A turning scale ring on a telescope accessory needs a hand screw that fixes it at any angle and also serves as the zero mark for two levers. The ring is 52 mm across, with a radial M3 hole through its 3.5 mm wall. Below the hole, the body has a groove 3 mm wide and 0.4 mm deep, its floor 22.05 mm from the axis. The screw presses there, and a quarter turn back must free the ring yet leave the tip in the groove, since that keeps the ring on.

Measured along the axis from the hole's centre, other parts screw on against a face 3.15 mm away, and a lever sweeps past at 4.15 mm on the other side. People turn it with gloves, outdoors, at -20 to 40 C. One per unit, 1,500 a year.

The face 3.15 mm away sets the head: at 6 mm across it stays 0.15 mm behind that face and 1.15 mm clear of the lever. To make up for the small diameter it is 5.5 mm long and straight-knurled. I turn it from drawn knurled brass rod and plate it with nickel-chrome.

The M3 shank is 7 mm long. With its tip on the groove's floor, the shoulder stands 3 mm above the ring's rim, so the screw always clamps before it runs out of thread. A plain collar, 4.5 mm across and 1 mm long, joins shank and head.

The tip has a 0.5 mm chamfer, deeper than the groove. At the groove's mouth it is therefore only 2.8 mm across and enters the 3 mm width. A quarter turn lifts it by 0.125 mm, well short of the 0.4 mm that would let the ring slide off.

The part in CadQuery (millimetres):

```python
"""Lock screw."""

import math

import cadquery as cq

LEAD = 0.5
LOCK_HEAD_D, LOCK_HEAD_L, LOCK_TEETH, LOCK_D, LOCK_L = 6, 5.5, 18, 3, 7
LOCK_COLLAR_D, LOCK_COLLAR_L = 4.5, 1
KNURL_DEPTH, KNURL_ROUND, HEAD_EDGE = 0.5, 0.3, 0.4  # the knurl's depth is before rounding


def knurl_section(d, teeth):
    """Straight-knurled rod, d over its rounded crests."""
    step = math.pi / teeth
    root = d / 2 - KNURL_DEPTH
    # rounding lowers the sharp crests, so the section is scaled back up to d
    half_angle = math.atan2(root * math.sin(step), d / 2 - root * math.cos(step))
    crest = d / 2 - KNURL_ROUND / math.sin(half_angle) + KNURL_ROUND
    scale = d / 2 / crest
    points = []
    for k in range(2 * teeth):
        r = scale * (d / 2 - KNURL_DEPTH * (k % 2))
        points.append((r * math.cos(step * k), r * math.sin(step * k)))
    return cq.Sketch().polygon(points + points[:1]).vertices().fillet(scale * KNURL_ROUND).reset()


def knurled_head(d, length, teeth):
    # chamfer across the knurl
    edge = (
        cq.Workplane("XZ")
        .polyline([(d / 2 - HEAD_EDGE, length), (d / 2 + HEAD_EDGE, length - 2 * HEAD_EDGE), (d / 2 + HEAD_EDGE, length)])
        .close()
        .revolve(360, (0, 0, 0), (0, 1, 0))
    )
    return cq.Workplane("XY").placeSketch(knurl_section(d, teeth)).extrude(length).cut(edge)


head_d = LOCK_HEAD_D
head_l = LOCK_HEAD_L
teeth = LOCK_TEETH
d = LOCK_D
length = LOCK_L
collar_d = LOCK_COLLAR_D
collar_l = LOCK_COLLAR_L

head = knurled_head(head_d, head_l, teeth)
screw = cq.Workplane("XY").circle(d / 2).extrude(-length).faces("<Z").edges().chamfer(LEAD)
if collar_l:
    screw = screw.union(cq.Workplane("XY").circle(collar_d / 2).extrude(collar_l))
screw = screw.union(head.translate((0, 0, collar_l)))

result = screw
```
